- Two of these carry the battery of a transfer cart, one under its front edge and one under its rear edge.
- Datum: x from the cart's centre line, y from the battery's middle, z from the floor.
- Each ends at the girders' flat faces, x ±978 mm. Nothing may lie below z 50.
- The tray, 1,370 x 291 mm with a flat floor, is held by four M8 bolts at x ±662, y ±105.
- A 5 kg charger stands beside it on four M6 screws at x -755 and -905, y ±105.
- A 3 mm wall stands on the front bearer, its front face at y -157 and its lower edge at z 130.
- The feet of the rear skirt's posts need backing at y +157, from z 50 up.
- Load: 460 kg of tray and cells. Acid may drip.
- All bolts are fitted from above; there is no room for a spanner below.
- 60 a year.

Each bearer needs a flat seat for the tray and an upright face for the wall or the posts. An 80 x 80 x 8 angle gives both. Its upright leg reaches from z 50 to the wall's edge at 130.

Half the battery, 2.26 kN spread over 1,370 mm of the 1,956 mm span, bends it with 0.72 kN m. On 12.9 cm³ that is 56 MPa, with about 2 mm of sag.

It is sawn from S235 angle and drilled. Dripping acid eats bare steel, so once welded between the girders it gets an acid-resistant paint, with its threads plugged. The holes are tapped in the 8 mm leg, since no nut can be held below. They lie 52 mm from the heel. The charger's holes are repeated at both ends, so one piece serves at the front and, turned round, at the rear.

CAD program (build123d, mm):

```python
"""Battery bearer, drawn as the front one. z runs along it, as the brief's x; x runs from its heel (the brief's y -157) toward the battery's middle; y runs up from its underside (the brief's z 50)."""

from build123d import *

LENGTH = 3800
WIDTH = 2200
LIP = 12
SKIRT_T = 3
SKIN_X, END_Y = WIDTH / 2 - LIP, LENGTH / 2 - LIP
GIRDER_W = 110
BAY_X = SKIN_X - GIRDER_W
POST_W = 40
TRAY_Y = 1688
TRAY_BOLTS = (1324, 210)
BEARER_W, BEARER_T, BEARER_Y = 80, 8, END_Y - SKIRT_T - POST_W - TRAY_Y  # the rear bearer backs the feet of the far skirt's posts
CHARGER_X = -830
CHARGER_PITCH = 150
SIDES = (1, -1)


def angle_section(w, h, wall):
    with BuildSketch() as section:
        Rectangle(w, wall, align=Align.MIN)
        Rectangle(wall, h, align=Align.MIN)
    return section.sketch


gauge = BEARER_Y - TRAY_BOLTS[1] / 2
with BuildPart() as piece:
    extrude(angle_section(BEARER_W, BEARER_W, BEARER_T), BAY_X, both=True)
    with Locations(Plane.XZ):
        with Locations(*[(gauge, s * TRAY_BOLTS[0] / 2) for s in SIDES]):
            Hole(4, BEARER_T)
        with Locations(*[(gauge, s * CHARGER_X + k * CHARGER_PITCH / 2) for s in SIDES for k in SIDES]):
            Hole(3, BEARER_T)

result = piece.part
```
